This piece joins the pull rod of a spring cylinder to a pin on a robot's lower arm. It swings on the pin as the arm moves.

Datum: the pin's axis.

- Pin 40 mm, in a bought bronze bush of 44 mm outside and 40 mm long, which is pressed into this piece.
- It swings in a slot 52 mm wide, whose end wall is 40 mm from the datum.
- The rod comes in square to the pin. Its 40 mm shoulder ends 72 mm from the datum, and an M24 x 3 thread reaches to 41 mm. A 6 mm cross-hole, parallel to the pin, passes through the rod at 50 mm.
- Pull: 14 to 27 kN, never a push. The rod must not unscrew.
- With the pin out, the springs draw the piece back with 14 kN onto a steel ring, 50 mm inside and 72 mm outside. A soft wiper lies within the ring and must not be struck.

3,000 a year, greased, indoors.

The load is a pull that never reverses, and the shape is a thick ring on a neck. Ductile iron suits both. It is moulded flat from a split pattern with 2° of draft each way, then faced, bored and tapped.

The ring has a 34 mm radius round the 44 mm bore. Beside the bore that leaves two sections of about 11.6 x 44 mm, so 27 kN gives 26 MPa on average. At 44 mm wide, the eye has 4 mm of room on each side in the slot, and 6 mm at its end wall.

The neck is 60 mm wide and faced 72 mm from the pin's axis, where the rod's shoulder seats. The width matters when the pin is out: the neck reaches past the 50 mm opening and lands on the steel ring, not on the wiper.

The M24 thread is 36 mm deep, so the rod seats on its shoulder before its thread runs out. A 6 mm hole across the neck and the rod takes a spring pin, which stops the rod unscrewing. The thread brings the rod to its seat at no set angle, so holes drilled beforehand would not line up. The rod must therefore come without the cross-hole that the brief gives it, and both are drilled in one pass, 50 mm from the pin's axis, once the rod is tight on its shoulder.

The model, in CadQuery:

```python
"""Rod eye."""

import math
import cadquery as cq

LEAD = 0.5  # lead-in chamfer of bores, spigots and shaft ends
DRAFT = 2
PITCH = {4: 0.7, 6: 1, 8: 1.25, 10: 1.5, 12: 1.75, 16: 2, 20: 2.5, 24: 3}
BUSH_D = 44
EYE_R, EYE_WIDTH, EYE_NECK, EYE_FOOT, EYE_LOCK = 34, 44, 72, 60, 50
NECK_FILLET = 20
THREAD_D, THREAD_DEPTH = 24, 36


def eye_blank(stock):
    # the neck fillets touch the foot's sides and the eye's round
    half = EYE_FOOT / 2
    fillet_x = half + NECK_FILLET
    fillet_z = -math.sqrt((EYE_R + NECK_FILLET) ** 2 - fillet_x**2)
    share = EYE_R / (EYE_R + NECK_FILLET)
    touch_x, touch_z = fillet_x * share, fillet_z * share
    return (
        cq.Workplane("XZ")
        .moveTo(-half, -EYE_NECK - 3)
        .lineTo(half, -EYE_NECK - 3)
        .lineTo(half, fillet_z)
        .tangentArcPoint((touch_x, touch_z), relative=False)
        .threePointArc((0, EYE_R), (-touch_x, touch_z))
        .tangentArcPoint((-half, fillet_z), relative=False)
        .close()
        .extrude(EYE_WIDTH / 2 + stock, both=True, taper=DRAFT)
    )


def eye_casting():
    below = cq.Workplane("XY", origin=(0, 0, -EYE_NECK)).rect(2 * EYE_FOOT, 2 * EYE_WIDTH).extrude(-10)
    return eye_blank(0).cut(below)


def tapped_hole(d, depth):
    """A threaded hole with its core drilled deeper, upwards from the neck's end."""
    r = d / 2
    core = r - PITCH[d] / 2
    deep = depth + 2 * PITCH[d]
    return (
        cq.Workplane("XZ", origin=(0, 0, -EYE_NECK))
        .polyline([(0, 0), (r, 0), (r, depth), (core, depth), (core, deep), (0, deep + 0.6 * core)])
        .close()
        .revolve(360, (0, 0), (0, 1))
    )


side = cq.Workplane("XZ", origin=(0, EYE_WIDTH / 2, 0))
bore = side.circle(BUSH_D / 2).extrude(EYE_WIDTH)
lead_in = side.circle(BUSH_D / 2 + LEAD).extrude(LEAD, taper=45)
lock = side.center(0, -EYE_LOCK).circle(6 / 2).extrude(EYE_WIDTH)

result = (
    eye_casting()
    .cut(bore)
    .cut(lead_in)
    .cut(lock)
    .cut(tapped_hole(THREAD_D, THREAD_DEPTH))
)
```
